We need the frame round the door of a module's electric box. Datum: the door's centre, on the module's side face; x runs toward the hinge's opposite side, depth inward, in mm.

- The frame fills the space between two posts at x = ±354.8 and two rails 261.9 above and below, flush with them.
- Behind it stands the box, a sheet shell 701.6 wide and as high as that space. Its open edge meets the frame's back.
- The door is 655.6 x 469.8 and flush. It weighs about 4 kg with its fittings.
- The hinge is 310 long with pins at x = -329.3. Its fixed leaf lies on the frame's back from x = -347.3 to -330.8.
- The latch bolt is 20 wide and 8 thick, at mid-height. Its front is at depth 18. Its tip is at x = 341.8 when locked and 329.8 when drawn.

The frame must hold the bolt. It stays indoors; 48 a year.

One ring of DC01 sheet, cut by laser, closes the space between posts and rails without joints at its corners. It measures 709.6 x 523.8 mm outside. The opening of 661.6 x 475.8 mm leaves a 3 mm gap round the door.

That makes the rim 24 mm wide. Behind it there is room for the hinge's 16.5 mm leaf and, outside that, for the edge of the box. The sheet is 3.04 mm thick because this narrow rim carries the door and the latch.

The strike is part of the same sheet: a tongue 40 mm wide, bent 18 mm inward at x = 331.8, which is 1 mm outside the opening's edge. The locked bolt lies right behind the tongue's end and reaches 7 mm past it, so the door cannot come forward. Drawn back, the bolt clears it by 2 mm, but by only 1.4 mm as the door swings out, because its rear corner runs round the pin on a radius of 659.7 mm. A tongue right at the opening's edge would leave 0.4 mm there, which bending and welding can use up. No separate strike has to be welded on and aligned.

Two stops keep the door from going inward. The hinge's leaves have 0.2 mm of play 8.2 mm from the pin, which alone would let the latch side, 657 mm out, go in by 16 mm. The stops are hooks cut from the same sheet and welded edge-on to the rim's back, 150 mm above and below the bolt. Their noses reach 10 mm into the opening at depth 14.2, which is 1.5 mm behind the door's folded edge. The door needs that play: the bolt slides in right behind the tongue's end, and where bending and welding leave the tongue too deep, the door must give way inward to let the bolt pass.

The frame is welded to the box and posts, then coated with them.

CAD program (build123d, mm):

```python
"""Box front. The origin is the door's centre on the module's side face; y is up and z points outward, so depth is -z."""

from itertools import pairwise
from math import acos, sin, tan
from build123d import *

SHEET = 1.52
DECK_T = 3.04
TUBE_S = 25.4
TUBE_L = 50.8
TAPER_X = 1068
DECK_Z = 940
REAR_POST_X = 1803
RIGHT_RAIL_Z = 337
BOX_RIM = 24
BOX_FRONT_T = DECK_T
STRIKE_H = 18
STRIKE_BACK = 1  # from the opening's edge, so that the drawn bolt swings clear
DOOR_STOP_Y, DOOR_STOP_DEPTH = 150, 14.2  # 1.5 behind the door's folded edge
RAIL_Z = DECK_Z - DECK_T - TUBE_L
BAY_X = (TAPER_X + TUBE_S, REAR_POST_X)
BAY_W = BAY_X[1] - BAY_X[0]
BOX_H = RAIL_Z - RIGHT_RAIL_Z - TUBE_S
Z = Vector(0, 0, 1)
CUT = Mode.SUBTRACT


def oblong(w, h, r=0, at=(0, 0)):
    return [(at[0] + i * w / 2, at[1] + j * h / 2, r) for i, j in ((-1, -1), (1, -1), (1, 1), (-1, 1))]


def rounded(points, r):
    return [(p[0], p[1], r) for p in points]


def inset(points, by, closed=True):
    """The polyline that runs parallel on the left."""
    p = [Vector(q[0], q[1]) for q in points]
    lefts = [Z.cross((b - a).normalized()) for a, b in pairwise(p + p[:1] if closed else p)]
    pairs = pairwise(lefts[-1:] + lefts if closed else lefts[:1] + lefts + lefts[-1:])
    return [tuple(q + (a + b) * (by / (1 + a.dot(b))))[:2] for q, (a, b) in zip(p, pairs)]


def bent_path(points, radii, closed=False):
    """Straights and tangent arcs through corner points; a negative radius is a chamfer of that size."""
    corners = []
    for k, (p, r) in enumerate(zip(points, radii)):
        if not r:
            corners.append((p, None, p))
            continue
        a, b = (points[k - 1] - p).normalized(), (points[(k + 1) % len(points)] - p).normalized()
        half = acos(a.dot(b)) / 2
        if r < 0:
            corners += [(q, None, q) for q in (p - a * r, p - b * r)]
        else:
            corners.append((p + a * (r / tan(half)), p + (a + b).normalized() * (r / sin(half) - r), p + b * (r / tan(half))))
    edges = []
    for this, following in pairwise(corners + corners[:1] if closed else corners):
        if this[1] is not None:
            edges.append(Edge.make_three_point_arc(*this))
        if (following[0] - this[2]).length > 1e-6:
            edges.append(Edge.make_line(this[2], following[0]))
    return Wire(edges)


def outline(points):
    """A closed wire through (u, v) or (u, v, corner radius)."""
    return bent_path([Vector(p[0], p[1]) for p in points], [p[2] if len(p) > 2 else 0 for p in points], closed=True)


def across(axis, at, frame):
    plane = {"x": Plane.YZ.offset(at), "y": Plane.XZ.offset(-at), "z": Plane.XY.offset(at)}[axis]
    plane = Plane(frame * plane.location)
    return plane, -plane.z_dir if axis == "y" else plane.z_dir


def prism(points, start, end, axis="z", mode=Mode.ADD, frame=Location()):
    plane, way = across(axis, start, frame)
    with BuildSketch(plane) as sketch:
        add(Face(outline(points)))
    extrude(sketch.sketch, end - start, dir=way, mode=mode)


def block(x0, x1, y0, y1, z0, z1, mode=Mode.ADD, r=0, frame=Location()):
    prism(rounded([(x0, y0), (x1, y0), (x1, y1), (x0, y1)], r), z0, z1, "z", mode, frame)


def folded(points, start, end, axis="z", t=SHEET, frame=Location()):
    """A strip of sheet on the left of a polyline, bent at an inside radius of one thickness."""
    p = [Vector(*q) for q in points]
    left = [(b - a).cross(c - b).Z > 0 for a, b, c in zip(p, p[1:], p[2:])]
    near = [(*q, r) for q, r in zip(points, [0, *(2 * t if k else t for k in left), 0])]
    far = [(*q, r) for q, r in zip(inset(points, t, closed=False), [0, *(t if k else 2 * t for k in left), 0])]
    prism(near + far[::-1], start, end, axis, frame=frame)


with BuildPart() as part:
    t, edge = BOX_FRONT_T, BAY_W / 2 - BOX_RIM
    strike = edge + STRIKE_BACK
    prism(oblong(BAY_W, BOX_H), -t, 0)
    prism(oblong(BAY_W - 2 * BOX_RIM, BOX_H - 2 * BOX_RIM), -t, 0, mode=CUT)
    block(edge, strike + 2.5 * t, -20 - t, 20 + t, -t, 0, CUT)
    folded([(strike + 3 * t, 0), (strike, 0), (strike, -STRIKE_H)], -20, 20, "y", t)  # strike for the bolt
    for y in (-DOOR_STOP_Y, DOOR_STOP_Y):  # welded hooks that stop the door inward; their noses are rounded for hands
        prism([(edge - 10, -24, 3), (edge + 14, -24), (edge + 14, -t), (edge + 2, -t), (edge + 2, -DOOR_STOP_DEPTH), (edge - 10, -DOOR_STOP_DEPTH, 3)],
              y - t / 2, y + t / 2, "y")

result = part.part
```
